This is the fixed outer wall on the left of a truck's body, 200 a year. Use x forward and z up from the floor. It stands on the leg's side plate at z 278. Two cross walls, at x 555-565 and 915-925, end against its inner face. The battery rolls out sideways between them, and needs that opening clear up to z 1,062.

The rear door ends at x 463. Its two hinge leaves weld to this wall at x 468-487, from z 420 and z 1,130, each 40 mm high; the door weighs about 22 kg. Above, the console's underside is at z 1,355 back to the door, and the dashboard plate falls from z 1,352 at x 565 to 1,297 at x 915. A cooling fan with an 88 mm opening and a 36 mm hub blows outward at x 740, z 1,140. No finger may get in. Pallets will hit this wall.

Everything it meets lies in one plane, so the wall stays flat: 6 mm S235, laser-cut, welded in and painted. That thickness takes knocks and gives the hinge leaves solid metal to weld to.

The battery opening leaves an upside-down L. The upright, x 467 to 565, is 98 mm wide and carries both hinges. It starts 4 mm from the door's edge. The arm runs over the opening from z 1,062. Its top falls from 1,355 to about 1,295 mm and so stays within 1 mm of the dashboard plate's slope.

Six curved slots let the fan's air out. They are 11 mm wide, narrower than a finger, and together open about 56 cm². The fan's own opening, less its hub, is 51 cm², so the wall doesn't throttle it.

The model, in build123d:

```python
"""Left wall, drawn lying flat: x runs forward, y up from the floor, and z from the wall's outer face into the truck."""

import math
from build123d import *

HALF = 570  # half the width
DECK = 278
BULK_X, FRONT_X, BULK_T = 555, 925, 10  # rear face of the bulkhead, front face of the front wall
BAY_X0, BAY_X1 = BULK_X + BULK_T, FRONT_X - BULK_T
WALL_T = 6
INSIDE = HALF - WALL_T
HATCH_Z = 1062
GILL_X, GILL_PITCH, VENT_W = 622, 42, 11  # narrower than a finger
CONSOLE_Z = 1230
CONSOLE_ROLL = 12.5
CONSOLE_TOP = CONSOLE_Z + INSIDE * math.tan(math.radians(CONSOLE_ROLL))
DASH_Z = 1352
DASH_PITCH = 9
DASH_LOW = DASH_Z - (BAY_X1 - BAY_X0) * math.tan(math.radians(DASH_PITCH))
HINGE = (465, HALF + 6)
CUT = Mode.SUBTRACT


def course(points, closed=False):
    """A wire through the corners (u, v[, radius]), with an arc at each one that has a radius."""
    edges, first, last = [], None, None
    for k, p in enumerate(points):
        start = end = here = Vector(p[:2])
        if len(p) > 2:
            a, b = ((Vector(q[:2]) - here).normalized() for q in (points[k - 1], points[(k + 1) % len(points)]))
            reach = p[2] / math.tan(math.radians(a.get_angle(b)) / 2)
            start, end = here + a * reach, here + b * reach
        if k and (start - last).length > 1e-6:
            edges.append(Edge.make_line(last, start))
        if len(p) > 2:
            edges.append(Edge.make_tangent_arc(start, -a, end))
        first, last = first if k else start, end
    if closed and (first - last).length > 1e-6:
        edges.append(Edge.make_line(last, first))
    return Wire(edges)


def area(points):
    clockwise = sum(p[0] * q[1] - p[1] * q[0] for p, q in zip(points, points[1:] + points[:1])) < 0
    return Face(course(points[::-1] if clockwise else points, True))


def outline(points, mode=Mode.ADD):
    add(area(points), mode=mode)


def gills(mode):
    for k in range(6):
        x = GILL_X + k * GILL_PITCH
        SlotArc(Edge.make_three_point_arc((x, 1090), (x + 11, 1124), (x + 40, 1152)), VENT_W, mode=mode)


WALL_FRONT = [(BAY_X0, DECK), (BAY_X0, HATCH_Z), (FRONT_X, HATCH_Z), (FRONT_X, DASH_LOW - 2)]

with BuildPart() as p:
    with BuildSketch():
        outline([(HINGE[0] + 2, DECK), *WALL_FRONT, (545, CONSOLE_TOP), (HINGE[0] + 2, CONSOLE_TOP)])
        gills(CUT)
    extrude(amount=WALL_T)

result = p.part
```
